Each hull of an uncrewed catamaran carries one battery low down amidships. Design the shelf that it stands on.

- Datum: centre of the battery, x forward.
- Battery: 14 kg, 270 x 150 mm. A foot of 200 x 90 mm with 10 mm corners projects 4 mm below its base and must locate it.
- A hold-down strap is pulled down by two M6 screws at x = ±157 mm, y = 0, driven from above. Nobody can reach underneath.
- Inside of the hull: half width 147.0 mm at x = -190, 146.5 at 0 and 145.0 at +190.
- Support: a flat ledge 38 mm wide along each side of the hull.
- Load: three times the battery's weight, 412 N, downward in waves or upward after a capsize.
- Damp, salty air.
- 24 a year.

The battery needs locating, holding down, and a path for 412 N out to the two side ledges. A single flat plate does all three: 4 mm 5052-H32, laser cut and anodised against the salt.

Its middle opening, 200.6 x 90.6 mm, takes the battery's foot with 0.3 mm a side, so the pack can't slide. The plate is as thick as the foot is deep, so the foot ends flush with its underside. Two holes of 8.7 mm at ±157 mm take pressed-in M6 nuts, which need no spanner underneath.

The long edges follow the hull's curve and are bonded to the ledges. A slot of 320 x 56 mm on each side saves weight. It leaves 30 mm of plate beyond each end, and there the load crosses to the ledge: 103 N a corner over 37 mm is 3.8 N m, or about 48 MPa in a 30 x 4 section. The alloy yields near 195 MPa.

The model, in CadQuery:

```python
"""Battery shelf.

X runs forward from the hull's transom, so the battery's centre lies at x = 2355, y = 0. Z = 0 is the shelf's underside.
"""

import math
import cadquery as cq

SIDES = (-1, 1)

LENGTH = 4880
HULL_SKIN = 3
BOND = 0.09  # bond line beside each formed face
HALF_BEAM = [(0, 105), (1000, 138), (2200, 150), (3300, 129), (4200, 75), (LENGTH, 20)]  # offsets: x, half width
HATCHES = {"Hatch": ((320, 186), [630, 1410]), "Battery hatch": ((376, 222), [2355]),
           "Service hatch": ((230, 156), [275, 1935])}  # size, places along x
BATTERY = (270, 150, 232)
BATTERY_FOOT = (200, 90)
SHELF_T = 4
STRAP_BOLT = BATTERY[0] / 2 + 22
BATTERY_X = HATCHES["Battery hatch"][1][0]  # the pack lifts out through this hatch once the solar panel above it is off
BATTERY_SHELF = (BATTERY_X - 190, BATTERY_X + 190)
CLINCH_HOLES = [(BATTERY_X + s * STRAP_BOLT, 0) for s in SIDES]


def faired(offsets, x):
    """The fair curve through a table of offsets."""
    return sum(v * math.prod((x - b) / (a - b) for b, _ in offsets if b != a) for a, v in offsets)


def shelf_outline(span):
    """A plate from topside to topside."""
    aft, mid, fore = [(x, faired(HALF_BEAM, x) - HULL_SKIN - BOND) for x in (span[0], sum(span) / 2, span[1])]
    return (
        cq.Workplane("XY")
        .moveTo(aft[0], -aft[1])
        .threePointArc((mid[0], -mid[1]), (fore[0], -fore[1]))
        .lineTo(*fore)
        .threePointArc(mid, aft)
        .close()
    )


def make_battery_shelf():
    foot = (
        cq.Workplane("XY")
        .moveTo(BATTERY_X, 0)
        .rect(BATTERY_FOOT[0] + 0.6, BATTERY_FOOT[1] + 0.6)
        .extrude(SHELF_T)
        .edges("|Z")
        .fillet(10)
    )
    return (
        shelf_outline(BATTERY_SHELF)
        .extrude(SHELF_T)
        .cut(foot)
        .pushPoints([(BATTERY_X, s * 100) for s in SIDES])
        .slot2D(320, 56)
        .cutThruAll()
        .pushPoints(CLINCH_HOLES)
        .circle(8.7 / 2)
        .cutThruAll()
    )


result = make_battery_shelf()
```
